Two upright side frames of 3 mm steel sheet carry the load deck of a small transport robot. They stand 286 mm apart, inside to inside, and need tying together at the top in two places. You design the tie; both places take the same piece, 400 a year in all.

Zero height is the deck's underside, which rests on the tie. Assume the full payload of 785 N on the middle of one tie. Cables cross underneath from 23.5 mm down.

Each tie also holds a light fitting on one upright side: a sheet-metal filler at the front one, a terminal box at the rear one. Both have two M4 screws, 40 mm to either side of the centreline and 13.5 mm below the deck. The screws are put in from outside, and nobody can reach behind with a spanner. The ties are joined to the frames for good, in a jig.

With 785 N in the middle of 286 mm, the bending moment is 785 x 286 / 4 = 56,100 N mm. A flat strip under the deck would be too limp, so I fold 3 mm S235 to a channel, 40 mm wide and 20 mm deep, open downward. Its section modulus at the lower edges is about 580 mm³, so the stress is 97 MPa, against a yield of 235. The depth leaves 3.5 mm above the cables.

The wide top gives the deck a flat rest. One flange has two tapped M4 holes at ±40 mm, 13.5 mm down, so no nut has to be held behind. The other flange is plain. Turning the beam round points the threads forward or rearward, and one piece serves both places.

At each end, both flanges have a tab 7 mm high that reaches 2.5 mm into a slot of the frame. The tabs hold the beam at its height until it is welded.

The model, in FreeCAD:

```python
"""Cross beam."""

import FreeCAD as App
import Part
from FreeCAD import Vector

plate = 3
deck_z = 340
deck_t = 5
top_z = deck_z - deck_t
sides = (1, -1)
frame_x = 143
tab_deep = 2.5
beam_tab_h = 7
beam_w, beam_h, beam_screw_z = 40, 20, 321.5
junction_screw = 40


def rounded(width, top, radius):
    """A bar along the beam, from its open underside up to top, with its two long upper edges rounded."""
    bar = Part.makeBox(2 * frame_x, width, beam_h + top, Vector(-frame_x, -width / 2, -beam_h))
    edges = [e for e in bar.Edges
             if abs(e.CenterOfMass.y) > width / 2 - 0.01 and e.CenterOfMass.z > top - 0.01]
    return bar.makeFillet(radius, edges)


beam = rounded(beam_w, 0, 2 * plate).cut(rounded(beam_w - 2 * plate, -plate, plate))

length = 2 * (frame_x + tab_deep)
tabs = [Part.makeBox(length, plate, beam_tab_h,
                     Vector(-length / 2, e * (beam_w - plate) / 2 - plate / 2, -beam_h))
        for e in sides]
beam = beam.multiFuse(tabs).removeSplitter()

holes = [Part.makeCylinder(4 / 2, beam_w, Vector(s * junction_screw, 0, beam_screw_z - top_z), Vector(0, -1, 0))
         for s in sides]
beam = beam.cut(holes)

result = beam
Part.show(result)
```
